Design the black panel that closes the front of a robot's base, between foot plate and top plate. It is large, thin and often wiped, and must not bow or drum.

From the panel's lower left front corner, with x along the front, y inward and z up (mm):

- The foot plate's top is z = 0, with M4 threads at x = 20 and 140, y = 12. The space behind is open when these screws are driven.
- The top plate's underside is z = 621. Two countersunk M4 × 10 screws come down through its 6 mm at x = 86 and 128, y = 31, and need threads below.
- An upright ends at x = -3, and the next cover begins at x = 161.8.

300 a year; no press tools.

A flat sheet of this size would flex under a cloth, so I make a tray. The blank is 1 mm DC01 steel, laser-cut, bent on the brake and powder-coated black.

Two 15 mm side flanges run nearly the full height. They raise the section's second moment from 13 to about 1,800 mm⁴, more than a hundred times, without thicker sheet. The face is 161 mm wide and leaves 0.8 mm to the next cover.

The foot flange is 20 mm deep and has two 5 mm holes over the threads. The head flange is 40 mm deep, to reach the screws at y = 31. It carries two clinch nuts, since 1 mm of steel is too thin for an M4 thread and nobody can hold a loose nut once the base is closed.

The four corners are left open by 4 mm, so that adjoining flanges can be bent without touching and need no welding.

The panel is 620.5 mm tall. At 621 mm, exactly the gap between the plates, it would leave no room for the coating, about 0.15 mm on the two flanges together, or for the brake's error of some 0.3 mm. Too tall a panel is squeezed and may bow, or it holds the top plate up. The 0.5 mm takes both, and the head screws draw the flange up to the plate.

The panel also needs a sure earth: the base holds a 200 V motor, and an unbroken coating would lie between the panel and the heads of its foot screws. So the left foot hole is masked to bare steel, 10 mm across on the flange's upper side, and its screw has a toothed washer, which joins the panel to the earthed foot plate.

The model, in CadQuery:

```python
"""Front panel. A tray: the flanges down its sides keep it from bowing. Heights count from the foot plate's underside, 20 mm below the panel."""

import cadquery as cq

CLINCH_HOLE, COVER_HOLE = 5.4, 5  # self-clinching nut M4; M4 through a bent cover
FOOT_T = 20
FRAME_TOP = 641
PANEL_TOP = FRAME_TOP - 0.5  # room for the coating and the brake's error
SHEET, BEND_R = 1, 1
PANEL_W = 161
PANEL_FOOT, PANEL_HEAD, PANEL_SIDE, PANEL_RELIEF = 20, 40, 15, 4  # its four flanges, and the open corners between them
PANEL_FOOT_SCREWS, PANEL_HEAD_SCREWS = [(20, 12), (140, 12)], [(86, 31), (128, 31)]


def top(z):
    return cq.Workplane("XY", origin=(0, 0, z))


# the sheet with its foot and head flanges
upright = (
    cq.Workplane("YZ", origin=(PANEL_RELIEF, 0, 0))
    .polyline([
        (PANEL_FOOT, FOOT_T),
        (0, FOOT_T),
        (0, PANEL_TOP),
        (PANEL_HEAD, PANEL_TOP),
        (PANEL_HEAD, PANEL_TOP - SHEET),
        (SHEET, PANEL_TOP - SHEET),
        (SHEET, FOOT_T + SHEET),
        (PANEL_FOOT, FOOT_T + SHEET),
    ])
    .close()
    .extrude(PANEL_W - 2 * PANEL_RELIEF)
    .edges("|X and >>Y[1]").fillet(BEND_R)
    .edges("|X and <Y").fillet(BEND_R + SHEET)
)

# the sheet with its side flanges
sides = (
    top(FOOT_T + PANEL_RELIEF)
    .polyline([
        (0, PANEL_SIDE),
        (0, 0),
        (PANEL_W, 0),
        (PANEL_W, PANEL_SIDE),
        (PANEL_W - SHEET, PANEL_SIDE),
        (PANEL_W - SHEET, SHEET),
        (SHEET, SHEET),
        (SHEET, PANEL_SIDE),
    ])
    .close()
    .extrude(PANEL_TOP - FOOT_T - 2 * PANEL_RELIEF)
    .edges("|Z and >>Y[1]").fillet(BEND_R)
    .edges("|Z and <Y").fillet(BEND_R + SHEET)
)

result = (
    upright.union(sides)
    .copyWorkplane(top(FOOT_T + SHEET))
    .pushPoints(PANEL_FOOT_SCREWS)
    .hole(COVER_HOLE, SHEET)  # the coating is masked round the left one, which earths the panel
    .copyWorkplane(top(PANEL_TOP))
    .pushPoints(PANEL_HEAD_SCREWS)
    .hole(CLINCH_HOLE, SHEET)
)
```
